Design the tray that holds a drone's sensors in line with each other. Datum: amid the rotors at arm height; x right as seen from ahead of the nose, y aft, z up, mm.

It rests on three columns with M3 threads, tops at z = 110: (±40, -62.5) and (0, 116.3). Mounting points:

- z = 115, stereo cameras: (±48, -76), (±24, 118.8), (±52, -36), (±52, 80); compasses: (±38, 70), (±38, 94).
- z = 125, roof units: (±46, 58), (±13, 0), (±13, 92), (±40, 5), (±40, 31).
- z = 135, the roof: (±47, -58), (±47, 104).

A 40 mm fan, holes 32 apart, sits at z = 119 over (0, -50). It may draw only on heat-sink channels that end at z = 110, within x = ±20, y = -63.5 to -47.3. An inertial unit, 30 x 26, lies on soft pads round (0, 30). Cables rise near x = ±30, y = -76 to -50. Rotors shake it at 50 to 83 Hz; -20 to 50 °C. Yearly need: 20,000.

Twenty-six mounting points at three heights would mean a pile of brackets, each adding its own error between the cameras. One moulding sets them all from a single tool. Glass-filled nylon, PA6-GF30, is stiff and takes thread-forming screws.

The base is a 2 mm plate, 111 mm wide and 202 mm long. Two ribs, 4 mm high, stiffen it lengthwise. The posts are 5 mm across with 1.8 mm pilot holes. The tallest stand 23 mm above the plate and would sink and cool slowly if solid, so all the posts for z = 125 and 135 are also cored from below.

Under the fan a square collar rises 7 mm from the plate to z = 119. The plate is open inside it only over the heat sink's channels, so the fan can't draw air from the rest of the body. Two rounded slots beside it let the cables up.

The model, in CadQuery:

```python
"""Sensor tray. Holds the stereo pairs to each other, and carries fan, inertial module, compasses and top cover"""

import math
import cadquery as cq

WALL = 2
PILOT = 1.8  # for 2.2 mm thread-forming screws
BODY_HALF = 68
TAIL_Y = 135
CROWN_Z = 137
TRAY_Z = 110
SINK_Y = -66
SINK_HALF = 40
DUCT_FROM = 2.5
DUCT_TO = 18.7
SPINE_Y = 122.8
SIDE_EYE_Y = 22
MODULE_T = 8
BARREL_H = 4
EAR_Z = 115
DECK_Z = CROWN_Z - BARREL_H  # faces of the modules that look up
FAN_Y = -50
FAN_Z = 119
FAN_S = 40
FAN_PITCH = 32
COMPASS_X = 38
COMPASS_Y = 82

BOTH = (1, -1)
SLOPE = math.tan(math.radians(1))
POSTS = [(s * SINK_HALF, SINK_Y + 3.5) for s in BOTH] + [(0, SPINE_Y - 6.5)]
COVER_SCREWS = [(s * 47, y) for s in BOTH for y in (-58, 104)]
COMPASS_SCREWS = [(s * COMPASS_X, COMPASS_Y + t * 12) for s in BOTH for t in BOTH]
EARS = {"eyes": 46, "beacon": 13, "button": 13, "port": 13}
EDGE_SCREWS = (
    [(s * 48, -88 + MODULE_T + 4) for s in BOTH]
    + [(s * 24, TAIL_Y - 4.2 - MODULE_T - 4) for s in BOTH]
    + [(s * (BODY_HALF - BARREL_H - MODULE_T - 4), SIDE_EYE_Y + t * 58) for s in BOTH for t in BOTH]
)
DECK_SCREWS = [
    (s * EARS[kind], y) for kind, y in (("eyes", 58), ("beacon", 0), ("button", 92)) for s in BOTH
] + [(s * 40, 18 + t * EARS["port"]) for s in BOTH for t in BOTH]


def rounded(w, h, radius):
    return cq.Sketch().rect(w, h).vertices().fillet(radius).reset()


def funnel(size, radius, start, end, grow):
    """A rounded square about the fan's axis that grows on each side from start to end."""
    return (
        cq.Workplane("XY", origin=(0, FAN_Y, start))
        .placeSketch(
            rounded(size, size, radius),
            rounded(size + 2 * grow, size + 2 * grow, radius + grow).moved(cq.Location((0, 0, end - start))),
        )
        .loft(ruled=True)
    )


def flared(places, d, high, low):
    """Pegs of diameter d at the high end, drafted wider toward the low end."""
    length = high - low
    cone = cq.Solid.makeCone(d / 2 + length * SLOPE, d / 2, length)
    return cq.Workplane("XY", origin=(0, 0, low)).pushPoints(places).eachpoint(lambda loc: cone.moved(loc))


def straight(places, d, low, high):
    return cq.Workplane("XY", origin=(0, 0, low)).pushPoints(places).circle(d / 2).extrude(high - low)


TRAY = [(55.5, -79.5), (55.5, 108), (42, 122.3), (-42, 122.3), (-55.5, 108), (-55.5, -79.5)]

top = TRAY_Z + WALL
tray = (
    cq.Workplane("XY", origin=(0, 0, TRAY_Z))
    .placeSketch(cq.Sketch().polygon(TRAY + TRAY[:1]).vertices().fillet(3).reset())
    .extrude(WALL, taper=1)
)
ribs = (
    cq.Workplane("XY", origin=(0, 0, top))
    .pushPoints([(s * 21.7, 42.5) for s in BOTH])
    .rect(1.4, 139)
    .extrude(4, taper=1)
)
tray = tray.union(ribs)

# cable ways
for s in BOTH:
    tray = tray.cut(
        cq.Workplane("XY", origin=(s * 30, -63, TRAY_Z - 1)).placeSketch(rounded(10, 26, 3)).extrude(WALL + 2)
    )
tray = tray.cut(
    cq.Workplane("XY", origin=(0, 74, TRAY_Z - 1)).placeSketch(rounded(32, 20, 4)).extrude(WALL + 2)
)

# the fan draws on the heat sink's channels alone
tray = tray.union(funnel(FAN_S, 3.4, FAN_Z, top, (FAN_Z - top) * SLOPE))
tray = tray.cut(funnel(FAN_S - 2.6, 3.4 - 1.3, FAN_Z + 1, top, -(FAN_Z + 1 - top) * SLOPE))
for width, y0, y1 in (
    (25, SINK_Y + DUCT_FROM, SINK_Y + DUCT_TO - 2),
    (FAN_S - 3.2, SINK_Y + DUCT_FROM + 1, SINK_Y + DUCT_TO),
):
    tray = tray.cut(
        cq.Workplane("XY", origin=(0, y0, TRAY_Z - 1)).box(width, y1 - y0, WALL + 2, centered=(True, False, False))
    )

for places, z in (
    (EDGE_SCREWS + COMPASS_SCREWS, EAR_Z),
    (DECK_SCREWS, DECK_Z - MODULE_T),
    (COVER_SCREWS, CROWN_Z - WALL),
):
    tray = tray.union(flared(places, 5, z, top - 0.5))
    tray = tray.cut(straight(places, PILOT, z - 6, z + 1))
    if z > EAR_Z:
        tray = tray.cut(flared(places, 2.4, z - 6, TRAY_Z - 1))

feet = [(a * FAN_PITCH / 2, FAN_Y + b * FAN_PITCH / 2) for a in BOTH for b in BOTH]
tray = tray.union(flared(feet, 6, FAN_Z, top - 0.5))
tray = tray.cut(straight(feet, 2.3, top, FAN_Z + 1))
tray = tray.cut(straight(POSTS, 3.4, TRAY_Z - 1, top + 1))

result = tray
```
